- Catches hot spatter and dust that fall through a tool bore into a hollow table leg, before they reach a greased thread at its foot.
- Datum: the leg's axis and its open upper end.
- Leg: 52 mm square inside, with 4 mm corner radii.
- The bore above is 16 mm across, its axis 5 mm off the leg's axis in both directions. Debris is sucked out through it.
- Support: two upright plates, 30 mm wide and 10 mm thick, stand against adjacent walls and end 67 mm below the leg's end. The three are joined first, then lowered into the leg together.
- Anti-spatter fluid must be able to run on down the walls.
- No load beyond its own weight.
- 1200 needed yearly.

Solid debris has to stay and fluid has to pass, so the baffle nearly fills the leg. It is 50 mm square in a 52 mm opening, with the same 4 mm corner radii, which leaves a 1 mm gap all round. Fluid runs through that gap and stays on the walls, away from the thread on the axis.

The same gap lets the baffle slide down the tube with the two upright plates already welded to it. At 67 mm below the leg's end, what collects on it is within reach of a suction nozzle at the bore.

It is a plain laser-cut blank of 6 mm S355, which welds readily to the 10 mm plates and isn't harmed by hot spatter. It is powder-coated with the leg.

The model, in CadQuery:

```python
"""Leg baffle. Its underside lies on z = 0, centred on the leg's axis; the leg's open upper end is at z = 73."""

import cadquery as cq

LEG = 60
LEG_WALL = 4
LEG_R = 8
LEG_INSIDE = LEG - 2 * LEG_WALL
BAFFLE, BAFFLE_T = LEG_INSIDE - 2, 6  # liquid runs past its rim and down the walls

result = (
    cq.Workplane("XY")
    .rect(BAFFLE, BAFFLE)
    .extrude(BAFFLE_T)
    .edges("|Z")
    .fillet(LEG_R - LEG_WALL)
)
```
